The index and ring fingers of a prosthetic hand end in this soft white tip, which picks up keys and coins and pinches with up to 44 N. Its datum is the fingertip's hinge, and the finger should end 33 mm beyond it. A metal tongue, 6 mm wide and 4.8 mm deep with its middle 0.8 mm in front of the hinge, backs it from a shoulder 10.2 mm up to 29.5 mm; from 19.5 mm on its back slopes forward until 2.3 mm of depth is left. A 1 mm cross pin passes 1.4 mm in front and 13.4 mm up. Below the shoulder the fork's front face lies 4.5 mm in front of the hinge, between two moving link eyes whose inner faces are 5.3 mm from the middle. It is a wear part, 600 a year.

A pinch needs a pad that gives and grips, over something stiff. Silicone does the first and the tongue the second, so the tip is a single pressed moulding with a pocket of exactly the tongue's shape. One cross pin holds it, and a worn tip is changed in a minute.

The pad is thickest where the thumb meets it: about 4.3 mm in front of the tongue, 22 mm from the hinge. At the end 3.5 mm remain, enough to feel soft without folding over.

The back is cut to a flat nail with a free edge, which helps to lift thin things. It follows the tongue's slope and keeps about 1 mm of silicone over the metal.

Below the shoulder the pad runs on as a thin apron over the middle of the fork's front, which would otherwise be bare metal. It is 9.4 mm wide and passes between the link eyes with about 0.6 mm on each side.

The model, in FreeCAD:

```python
"""Fingertip."""

import math

import FreeCAD as App
import Part
from FreeCAD import Vector

FINGERS = {"index": (-20, 107, -3, 33), "middle": (-2.8, 109.5, 0, 36.5), "ring": (14.3, 104, 1.5, 33), "little": (31.4, 96.5, 6, 23)}
FORK_TOP = 10.2
FORK_FRONT = 4.5
TONGUE = (0.8, 4.8, 6, 1.5)  # middle, depth, width, corner
NAIL_ROOT, NAIL_W = 19.5, 5.6
TONGUE_TOP, TONGUE_TIP = 29.5, 2.3  # the tongue thins under the nail
TIP_PIN = (1.4, 13.4)
TIP = [(10.3, -5.7, 5.4, -6.9, 6.9, 2.4, 3.6), (14, -4.9, 6.1, -6.7, 6.7, 2.4, 3), (18, -3.9, 7, -6.5, 6.5, 2.4, 2.6), (22, -2.9, 7.5, -6.3, 6.3, 2.4, 2.4),
       (26, -1.6, 7.3, -5.8, 5.8, 2.5, 2.3), (30, -0.1, 5.8, -4.6, 4.6, 2.5, 2.2), (32.3, 0.9, 3.8, -2.8, 2.8, 2.2, 2.2), (33, 1.7, 2.7, -1, 1, 2, 2)]
APRON, APRON_W = (7.2, -6.2, 5.2, -7, 7, 2.4, 5), 9.4


def across(profile, width):
    """A side profile (x, z), extruded along y about its middle."""
    points = [Vector(x, -width / 2, z) for x, z in profile]
    return Part.Face(Part.makePolygon(points + points[:1])).extrude(Vector(0, width, 0))


def slab(x0, x1, y0, y1, z0, z1):
    """A box by its sides."""
    return Part.makeBox(x1 - x0, y1 - y0, z1 - z0, Vector(x0, y0, z0))


def rounded(box, way, r):
    """A box with its edges along one direction rounded."""
    return box.makeFillet(r, [e for e in box.Edges if abs(e.tangentAt(e.FirstParameter).dot(way)) > 0.9])


def cross_hole(d, at, length=40):
    return Part.makeCylinder(d / 2, length, Vector(at[0], -length / 2, at[1]), Vector(0, 1, 0))


def eased(rows, count):
    """Rows at even steps on curves that pass through the given ones without overshoot."""
    steps = [math.hypot(b[0] - a[0], max(abs(v - u) for u, v in zip(a[1:5], b[1:5]))) for a, b in zip(rows, rows[1:])]
    rates = [[(v - u) / h for u, v in zip(a, b)] for a, b, h in zip(rows, rows[1:], steps)]
    slopes = [rates[0], *([2 * p * q / (p + q) if p * q > 0 else 0 for p, q in zip(a, b)] for a, b in zip(rates, rates[1:])), rates[-1]]
    out = []
    for i in range(count):
        s, k = i * sum(steps) / (count - 1), 0
        while k < len(steps) - 1 and s > steps[k]:
            s, k = s - steps[k], k + 1
        t, h = s / steps[k], steps[k]
        out.append([(1 + 2 * t) * (1 - t) ** 2 * a + t * (1 - t) ** 2 * h * p + t * t * (3 - 2 * t) * b + t * t * (t - 1) * h * q for a, b, p, q in zip(rows[k], rows[k + 1], slopes[k], slopes[k + 1])])
    return out


def girth(row, count):
    """Evenly spaced points round one row's section."""
    z, x0, x1, y0, y1, back, front = row
    fine = []
    for k in range(721):
        c, s = math.cos(math.radians(k / 2)), math.sin(math.radians(k / 2))
        n = front if c > 0 else back
        u, v = math.copysign(round(abs(c), 12) ** (2 / n), c), math.copysign(round(abs(s), 12) ** (2 / n), s)
        fine.append(Vector((x0 + x1 + (x1 - x0) * u) / 2, (y0 + y1 + (y1 - y0) * v) / 2, z))
    run = [0]
    for a, b in zip(fine, fine[1:]):
        run.append(run[-1] + (b - a).Length)
    points, i = [], 0
    for k in range(count):
        s = run[-1] * k / count
        while run[i + 1] <= s:
            i += 1
        points.append(fine[i] + (fine[i + 1] - fine[i]) * ((s - run[i]) / (run[i + 1] - run[i])))
    return points


def lofted(sections):
    wires = []
    for points in sections:
        curve = Part.BSplineCurve()
        curve.interpolate(Points=points, PeriodicFlag=True, Parameters=[float(k) for k in range(len(points) + 1)])
        wires.append(Part.Wire([curve.toShape()]))
    return Part.makeLoft(wires, True, False, False, 8)


def skin(rows, count=18, points=24):
    return lofted([girth(row, points) for row in eased(rows, count)])


def stretched(z, length):
    """Where a height of the index finger's tip lies on a tip of another length."""
    root = TIP[0][0]
    return root + (z - root) * (length - root) / (TIP[-1][0] - root)


def tongue(length, start):
    """The fork's core in the fingertip: it backs the pad to a few millimetres short of the tip's end."""
    x, depth, width, corner = TONGUE
    back, front, top = x - depth / 2, x + depth / 2, round(stretched(TONGUE_TOP, length), 1)
    core = rounded(slab(back, front, -width / 2, width / 2, start, top), Vector(0, 0, 1), corner)
    return core.cut(across([(back, stretched(NAIL_ROOT, length)), (front - TONGUE_TIP, top), (back, top)], 10))


def tip_outer(length):
    body = skin([APRON, *((stretched(z, length), *rest) for z, *rest in TIP)])
    # the pad runs on as an apron over the fork, between the spring links
    below = slab(-10, 10, -10, 10, 0, TIP[0][0])
    below = below.cut(slab(FORK_FRONT + 0.1, 10, -APRON_W / 2, APRON_W / 2, 0, TIP[0][0]))
    body = body.cut(below)
    nail_edge = slab(-1, 1.9, -NAIL_W / 2, NAIL_W / 2, length - 6, length + 0.2)
    body = body.fuse(rounded(nail_edge, Vector(1, 0, 0), 2)).removeSplitter()  # the nail's free edge
    nail = across([(-8, stretched(NAIL_ROOT, length)), (-2.3, stretched(NAIL_ROOT + 1.8, length)), (1.2, length + 1), (-8, length + 1)], 20)
    return body.cut(nail)  # the nail


def tip_room(length):
    return tongue(length, FORK_TOP - 1)


length = FINGERS["index"][3]

fingertip = tip_outer(length)
fingertip = fingertip.cut(tip_room(length))
fingertip = fingertip.cut(cross_hole(1, TIP_PIN))

result = fingertip
Part.show(result)
```
